When a right-angle milling head is out of its machine, a spring-loaded key must hold the input shaft at a set angle; in the machine the shaft must run free at up to 4,000 rpm. This ring sits on the 39.97 mm shaft, is set to any angle on it, and takes the key. Its room is 14.5 mm high, from 0.5 mm above a fixed seal cap up to the shaft's 63 mm flange, and 70 mm across. The key's finger is 3 mm thick and 15.85 mm wide, and its end lies 25.7 mm from the axis. Locked, it occupies 10.5 to 13.5 mm above the bottom of that room; released, it sinks by up to 7 mm. Coolant runs down the shaft. The load is only handling torque, and the yearly number is 1,000.

The finger needs a notch at one height and a free groove just below it, which makes a flanged ring. It is turned from C45, milled for the notch and blackened.

The upper flange is 61 mm across and 3.5 mm thick. The locked finger reaches 2.5 mm up into it, so the shaft is free after 2.5 mm of travel. The notch is 16 mm wide, which leaves the finger 0.15 mm of play. Below the flange the ring is 50 mm across, and the finger's end clears it by 0.7 mm.

At the bottom a thin 63 mm flange throws coolant outward before it reaches the seal cap. At full travel the finger still floats 2 mm above it.

Two M5 set screws, 90° apart, go through the 5 mm wall of the groove. They hold the ring at any angle and take up its play on the shaft.

The model, in FreeCAD:

```python
"""Orientation ring."""

from math import cos, radians, sin

import FreeCAD as App
import Part
from FreeCAD import Vector

EDGE = 0.5  # usual chamfer
COLLAR_Z, COLLAR_H = 79, 34
COLLAR_TOP = COLLAR_Z + COLLAR_H
GAUGE = 155
FLANGE_FRONT = 27
RING_BORE, RING_D, RING_FLANGE_D, RING_FLANGE_T, SLINGER_D, SLINGER_T = 40, 50, 61, 3.5, 63, 1.5
RING_Z = COLLAR_TOP + 0.5
RING_H = GAUGE - FLANGE_FRONT - RING_Z
NOTCH_W, NOTCH_FLOOR, NOTCH_R = 16, 23.7, 3
RING_M, RING_SCREWS, RING_SCREW_Z = 5, (15, 105), 6


def half_section(*points):
    """Half section of a turned piece from (diameter, z) corners."""
    corners = [Vector(d / 2, 0, z) for d, z in points]
    return Part.Face(Part.makePolygon(corners + corners[:1]))


under = RING_H - RING_FLANGE_T
ring = half_section(
    (RING_BORE, 0), (SLINGER_D, 0), (SLINGER_D, SLINGER_T - 1), (SLINGER_D - 2, SLINGER_T), (RING_D, SLINGER_T),
    (RING_D, under), (RING_FLANGE_D, under), (RING_FLANGE_D, RING_H - 1), (RING_FLANGE_D - 2, RING_H),
    (RING_BORE + 2 * EDGE, RING_H), (RING_BORE, RING_H - EDGE)).revolve(Vector(0, 0, 0), Vector(0, 0, 1), 360)

notch = Part.makeBox(NOTCH_W, NOTCH_W, RING_H, Vector(-NOTCH_FLOOR - NOTCH_W, -NOTCH_W / 2, SLINGER_T))
notch = notch.makeFillet(NOTCH_R, [e for e in notch.Edges if e.BoundBox.ZLength > RING_H / 2])
ring = ring.cut(notch)

for a in RING_SCREWS:
    out = Vector(cos(radians(a)), sin(radians(a)), 0)
    ring = ring.cut(Part.makeCylinder(RING_M / 2, RING_D, Vector(0, 0, RING_SCREW_Z), out))

result = ring.removeSplitter()
Part.show(result)
```
